- Carries the motor of a robot's wrist-tilt axis, lets its toothed belt be tensioned, and closes the belt room toward the hollow forearm.
- Datum: the motor's axis on the forearm's machined side face; x points along the belt.
- Forearm: hatch 92 × 86 mm with 8 mm corners, long side along x; the motor's body hangs through it.
- Motor: 80 mm square flange in the plane of the face, 8 mm thick, pilot 70 mm × 3 mm, four M5 holes on a 90 mm circle. Mass 3.4 kg.
- Belt: begins 22 mm above the face, peak pull about 310 N; wants ±2 mm of adjustment.
- Cover over the belt: its rear end leaves a radius of 64 mm, centred 13 mm behind the datum.
- Dust outside; the hatch must stay covered at every setting.
- 300 a year.

Tensioning by moving the motor saves an idler, so the plate slides. Four slots, 6 mm wide and with 4 mm between their end centres, give the ±2 mm. They lie at y = ±51 mm, above and below the hatch, where there is metal for M5 screws.

The outline is 106 × 122 mm. The M5 screws have 0.5 mm of play in the slots, so at their ends the plate can stand 2.5 mm off centre. There it still laps the hatch by over 3.5 mm at the worst corner, and liquid gasket seals that lap. The corners are rounded to 32 mm, because squarer ones would hit the cover's round end.

S235, 8 mm thick, gives the M5 motor screws 8 mm of thread, 1.6 diameters, and holds the overhung belt pull. The plate stays well below the belt at 22 mm.

The blank is cut by laser with an undersized hole. The 70 mm pilot is then bored and the threads are tapped, since a laser edge would not locate the motor well enough.

CAD program (CadQuery, mm):

```python
"""Motor plate. Slides on its slots to tension the belt. It lies on liquid gasket and shuts the belt room, lapping its hatch by 3.5 at the least"""

import cadquery as cq

CLEARANCE = {3: 3.4, 4: 4.5, 5: 5.5, 6: 6.6, 8: 9, 10: 11, 12: 13.5, 16: 17.5, 20: 22}

PILOT, PCD, SCREW = 70, 90, 5
MOTOR_PLATE, MOTOR_PLATE_T, MOTOR_SLOTS, SLOT_TRAVEL = (106, 122, 32), 8, (14, 51), 2


def corners(x, y):
    return [(x, y), (-x, y), (-x, -y), (x, -y)]


MOTOR_PLATE_SCREWS = corners(*MOTOR_SLOTS)

width, height, radius = MOTOR_PLATE
slot_width = CLEARANCE[5] + 0.5

result = (
    cq.Workplane("XY")
    .rect(width, height)
    .extrude(MOTOR_PLATE_T)
    .edges("|Z")
    .fillet(radius)
    .faces(">Z")
    .workplane(origin=(0, 0, 0))
    # motor pilot bore
    .hole(PILOT)
    # motor threads
    .polarArray(PCD / 2, 45, 360, 4)
    .hole(SCREW)
    .pushPoints(MOTOR_PLATE_SCREWS)
    .slot2D(2 * SLOT_TRAVEL + slot_width, slot_width)
    .cutThruAll()
)
```
